A small brushed motor turns at up to 9,000 rpm, stalls at 2.5 mN m and must drive a face gear at right angles, 3 to 1, in a greased toy gearbox. From the motor's front face, its 2 mm shaft stands out 9.5 mm, knurled over the last 5.5 mm, and a 6 mm nose takes the first 1.6 mm. The face gear has 36 teeth of module 0.5 and 20 degrees pressure angle. They lie between 7.0 and 8.1 mm from the motor's face, with tips 2.65 mm and roots 3.75 mm from the shaft's axis, and are shaped to suit the pinion. Nothing may stand past the shaft's end. 60,000 a year are needed.

Three to one against 36 teeth gives 12 teeth. At 20 degrees, fewer than 17 are undercut, so the profile is shifted out by 0.3 module, which keeps the tooth roots thick. The tips reach 3.6 mm from the axis, 0.15 mm short of the face gear's roots.

Acetal runs quietly in grease and moulds to size at this module, with a ring gate round the bore. The load is light: 2.5 mN m at about 3.2 mm is 0.8 N on the teeth.

The bore is 1.95 mm for a press on the 2 mm shaft, with a 0.3 mm lead-in, and the knurl bites to carry the torque. About 1.5 mm of plastic remains between bore and tooth root. The pinion is 5 mm long and ends flush with the shaft. That covers the whole face gear with room on both sides, so its place along the shaft isn't critical, and gives the press its length.

CAD program (build123d, mm):

```python
"""Motor pinion: z runs along the shaft, away from the motor. z = 0 is the end with the lead-in, 4.5 mm from the motor's front face, and z = 5 is flush with the shaft's end."""

import math
from build123d import *

RIB_DRAFT = 0.5
MODULE, PRESSURE, SHIFT, THINNING = 0.5, 20, 0.3, 0.05
PINION_TEETH = 12
MOTOR_PINION_L = 5
PINION_BORE = 1.95
ON_FLOOR = (Align.CENTER, Align.CENTER, Align.MIN)


def polar(r, angle):
    return r * math.cos(math.radians(angle)), r * math.sin(math.radians(angle))


def post(d, z0, z1, at=((0, 0),), draft=RIB_DRAFT, mode=Mode.ADD):
    """Round posts of diameter d at z0 that narrow toward z1."""
    height = abs(z1 - z0)
    radii = (d / 2, d / 2 - height * math.tan(math.radians(draft)))
    with Locations(*[(x, y, min(z0, z1)) for x, y in at]):
        if draft:
            Cone(*(radii if z1 > z0 else radii[::-1]), height, align=ON_FLOOR, mode=mode)
        else:
            Cylinder(d / 2, height, align=ON_FLOOR, mode=mode)


def bore(d, z0, z1, at=((0, 0),), draft=0, lead=0):
    """Round holes that open at z0, with a lead-in there."""
    post(d, z0, z1, at, draft, Mode.SUBTRACT)
    if lead:
        post(d + 2 * lead, z0, z0 + math.copysign(lead, z1 - z0), at, 45, Mode.SUBTRACT)


def involute(angle):
    return math.tan(angle) - angle


def half_tooth(teeth, shift, r):
    """Half the angle, in radians, that an involute tooth fills at radius r."""
    pressure, pitch_r = math.radians(PRESSURE), MODULE * teeth / 2
    thickness = MODULE * (math.pi / 2 + 2 * shift * math.tan(pressure)) - THINNING
    return thickness / (2 * pitch_r) + involute(pressure) - involute(math.acos(min(1, pitch_r * math.cos(pressure) / r)))


def gear_outline(teeth, phase=0):
    """Pinions are shifted out and wheels in. A pinion has a tooth on +x, a wheel a gap."""
    shift = SHIFT if teeth == PINION_TEETH else -SHIFT
    pitch_r, step = MODULE * teeth / 2, 360 / teeth
    root, base, tip = pitch_r + MODULE * (shift - 1.25), pitch_r * math.cos(math.radians(PRESSURE)), pitch_r + MODULE * min(1 + shift, 1.2)
    flank = [(r, math.degrees(half_tooth(teeth, shift, r))) for r in (root, (base + tip) / 2 - 0.15, tip)]
    with BuildSketch() as outline:
        with BuildLine():
            for k in range(teeth):
                middle = phase + step * (k + 0.5 * (shift < 0))
                rising, falling = ([polar(r, middle + side * a) for r, a in flank] for side in (-1, 1))
                ThreePointArc(*rising)
                Line(rising[-1], falling[-1])
                ThreePointArc(*falling[::-1])
                Line(falling[0], polar(root, middle + step - flank[0][1]))
        make_face()
    return outline.sketch


with BuildPart() as pinion:
    extrude(gear_outline(PINION_TEETH), amount=MOTOR_PINION_L, dir=(0, 0, 1))
    bore(PINION_BORE, 0, MOTOR_PINION_L, lead=0.3)

result = pinion.part
```
